- Houses the air piston that holds a compressor's inlet throttle shut, guides its rod and closes the valve body's chamber.
- Datum: the body's joint face, 80 mm across; heights count upward.
- The chamber's bore is 58 mm. Its side port, 44 mm wide, has its axis at -45. After a stop the chamber can hold 8.6 bar.
- Four M5 threads in the joint face, on a 69 mm circle.
- A flat cap closes the top at 50. The four M5 screws go down through the cap and this part, and hold both.
- The piston is 39.9 mm across and 12 long. It rests against the cap and moves down 12 mm under pilot air of up to 8.6 bar.
- Its rod is 9.95 mm thick. A return spring, 21 mm outside, takes 43 mm under the resting piston.
- The throttle's spring, 19.2 mm outside, pushes up against this part at -30.
- Oil mist, -34 °C to running heat. 60 a year.

Bore, rod guide and spigot must share one axis, or the piston binds. All are round, so I turn the part from 6061-T6 aluminium bar, from both ends.

The 40 mm bore gives 1257 mm² × 0.86 = 1.08 kN at full pilot pressure. It is 33 mm deep, 9 mm more than piston and stroke need. A 3 mm vent opens into that spare length, so the piston never traps air below it and its seal never crosses the hole.

Under the bore a 23 mm pocket holds the return spring. The rod then runs in a 10 mm hole for 25 mm, two and a half times its diameter, which keeps it straight. A plain hole wouldn't seal it: after a stop, oily air at up to 8.6 bar would blow through the rod's 0.05 mm of play and out by the vent. So the guide has a groove for a 10 x 2 O-ring, 13.4 mm across and 2.7 mm wide, 5 mm above the nose's end. Between groove and rod the ring is squeezed by 14%.

The spigot carries an O-ring groove to seal the joint with the body. Chamber pressure lifts the part with 2642 mm² × 0.86 = 2.3 kN. After a stop the pilot air can add its 1.08 kN through the cap, so the four screws through cap and rim must hold 3.4 kN. A third groove, in the top, seals the cap. Below the spigot the part tapers to a 22 mm nose. This seats the throttle's spring and leaves the air room to turn into the side port.

The model, in FreeCAD:

```python
"""Inlet cylinder. The body's joint face, the brief's datum, lies at z = 45 here."""

import FreeCAD as App
import Part
from FreeCAD import Vector
from math import cos, radians, sin

VALVE_D = 80
VALVE_JOINT = 45
VALVE_CAP = 95
VALVE_BORE = 40
VALVE_CIRCLE = 69
RING_SQUEEZED = 1.6
Y = Vector(0, 1, 0)


def boss(d, z0, z1, at=(0, 0), bore=0):
    shape = Part.makeCylinder(d / 2, z1 - z0, Vector(*at, z0))
    if bore:
        shape = shape.cut(Part.makeCylinder(bore / 2, z1 - z0, Vector(*at, z0)))
    return shape


def stepped(start, steps):
    """A shaft or bore from start through steps (diameter, end)."""
    sections = []
    for d, end in steps:
        sections.append(boss(d, start, end))
        start = end
    return sections[0].multiFuse(sections[1:]).removeSplitter()


def lead_in(z, d, width=1):
    return Part.makeCone(d / 2, d / 2 + width, width, Vector(0, 0, z - width))


def swung(point, angle):
    return point[0] * cos(angle) - point[1] * sin(angle), point[0] * sin(angle) + point[1] * cos(angle)


VALVE_SCREWS = [swung((VALVE_CIRCLE / 2, 0), radians(45 + 90 * i)) for i in range(4)]
SPRING_SEAT = 40
CHAMBER_D = 58
SPIGOT_RING = 55
CAP_RING = 46
ROD_D = 10
GUIDE_NOSE = 15
GUIDE_GROOVE = (13.4, 2.7)  # diameter and width, for an O-ring 10 x 2 round the rod

spigot_r = CHAMBER_D / 2 - 0.05
nose = Part.makeCone(11, spigot_r, 35 - GUIDE_NOSE, Vector(0, 0, GUIDE_NOSE))
part = nose.multiFuse([
    boss(2 * spigot_r, 35, VALVE_JOINT),
    boss(VALVE_D, VALVE_JOINT, VALVE_CAP),
]).removeSplitter()
part = part.cut(boss(CHAMBER_D, VALVE_JOINT - 6.5, VALVE_JOINT - 3.5, bore=SPIGOT_RING))
part = part.cut(boss(CAP_RING + 4.5, VALVE_CAP - RING_SQUEEZED, VALVE_CAP, bore=CAP_RING - 0.5))
part = part.cut(stepped(GUIDE_NOSE, [(ROD_D, SPRING_SEAT), (23, 62), (VALVE_BORE, VALVE_CAP)]))
part = part.cut(boss(GUIDE_GROOVE[0], GUIDE_NOSE + 5, GUIDE_NOSE + 5 + GUIDE_GROOVE[1]))
part = part.cut(lead_in(VALVE_CAP, VALVE_BORE))
for screw in VALVE_SCREWS:
    part = part.cut(boss(5.5, VALVE_JOINT, VALVE_CAP, at=screw))
part = part.cut(Part.makeCylinder(3 / 2, 22, Vector(0, -VALVE_D / 2, 65), Y))

result = part.removeSplitter()
Part.show(result)
```
